- One of two facing conductors that bridge a busbar joint. The pair carries 100 A and a fault of 1.5 million A²s.
- Datum: joint middle, bar's middle plane, z from the casing's front face.
- Bars: silvered contact faces 5 mm apart, from x = ±29.5 outward, z = −13.1 to −6.1. Heat moves each bar 1.5 mm either way. The contacts go on from the front, slightly off line.
- Holder: a plastic trough within x = ±25.5, 7.6 mm wide, floor at z = −12.2; lid at z = 6.5. Spacers in the trough, 3.9 mm wide, at x = 0 and ±23.2, keep the pair open for the bars.
- Spring clips: 10 mm long, at x = ±33. They cross over the pair at z = 5.6 and press about 29 N at z = −8.6. They must not creep along.
- Clear space along the run: x = ±47 below z = 1; above that the holder's walls stand at x = ±40.4.
- 160,000 a year; both halves of a pair should be the same piece.

Separate clips supply the force, so this piece only has to conduct. I stamp it from 1 mm copper and silver it. It is 80 mm long: with the bars drawn fully back it still overlaps each contact face by about 9 mm.

Both ends flare outward at 23°, so the pair slides over the bars when it goes on a little off line. The middle stays flat to stand in the trough. Narrow reliefs at x = ±26.75 part the flares from that flat edge, which lets the press form them without tearing. Between a relief and the clip's notch above it 13.4 mm² remains, so each finger runs at 50 / 13.4 = 3.7 A/mm² there, and half the fault current warms it by about 12 K.

The top edge is at z = 6, with a notch 10.4 mm long for each clip. The notch lets the clip cross at z = 5.6 and keeps it from creeping. Both ends are alike, so the piece turned half round is its own partner.

The model, in OpenSCAD:

```openscad
// Contact finger. A flared jaw at each end goes over a rider, the silvered cap on a bar's end, from the front. Its origin lies on the bar's middle plane, so that the other finger of a pair is this one turned about Z.

$fn = 96;
eps = 0.01;

PLAY = 0.2;
BAR_T = 4;
RIDER_T = 0.5;
CHANNEL_W = 10.2;
FINGER_L = 80;
FINGER_T = 1;
FINGER_FOOT = -12;
FINGER_H = 18;
FINGER_R = 0.6;
FLARE_Z = -10;
FLARE_L = 3.4;
FLARE_ANGLE = 23;
FLARE_R = 1;
RELIEF_X = 26.75;
RELIEF_W = 1.5;
RELIEF_TOP = -8.5;
CLASP_X = 33;
CLASP_L = 10;
CLASP_SEAT = 4.8;
RIDER_W = BAR_T + 2 * RIDER_T;

middle = (RIDER_W + FINGER_T) / 2;
finger_top = FINGER_FOOT + FINGER_H;

// The section of a contact finger's jaws, from its top to their flared edge.
module jaw_profile() {
    steps = 12;
    bend_r = FLARE_R + FINGER_T / 2;
    bend = [middle + bend_r, FLARE_Z + bend_r * tan(FLARE_ANGLE / 2)];
    tip = [middle + FLARE_L * sin(FLARE_ANGLE), FLARE_Z - FLARE_L * cos(FLARE_ANGLE)];
    across = [cos(FLARE_ANGLE), sin(FLARE_ANGLE)] * FINGER_T / 2;

    polygon(concat(
        [[middle - FINGER_T / 2, finger_top]],
        [for (i = [0:steps]) let (a = FLARE_ANGLE * i / steps)
            bend - (FLARE_R + FINGER_T) * [cos(a), sin(a)]],
        [tip - across, tip + across],
        [for (i = [steps:-1:0]) let (a = FLARE_ANGLE * i / steps)
            bend - FLARE_R * [cos(a), sin(a)]],
        [[middle + FINGER_T / 2, finger_top]]
    ));
}

module jaw() {
    translate([RELIEF_X, 0, 0])
        rotate([90, 0, 90])
            linear_extrude(FINGER_L / 2 - RELIEF_X)
                jaw_profile();
}

// A rounded slot of width w, centred on x, with its foot at z = 0.
module slot(w) {
    rotate([90, 0, 0])
        linear_extrude(2 * CHANNEL_W, center = true)
            offset(r = FINGER_R) offset(delta = -FINGER_R)
                translate([-w / 2, 0])
                    square([w, FINGER_H]);
}

difference() {
    union() {
        jaw();
        mirror([1, 0, 0]) jaw();
        // the flat middle stands in the carrier's trough
        translate([-RELIEF_X - eps, middle - FINGER_T / 2, FINGER_FOOT])
            cube([2 * (RELIEF_X + eps), FINGER_T, FINGER_H]);
    }
    for (side = [-1, 1]) {
        // notches that locate the springs
        translate([side * CLASP_X, 0, CLASP_SEAT])
            slot(CLASP_L + 2 * PLAY);
        // reliefs beside the flares
        translate([side * RELIEF_X, 0, RELIEF_TOP - FINGER_H])
            slot(RELIEF_W);
    }
}
```
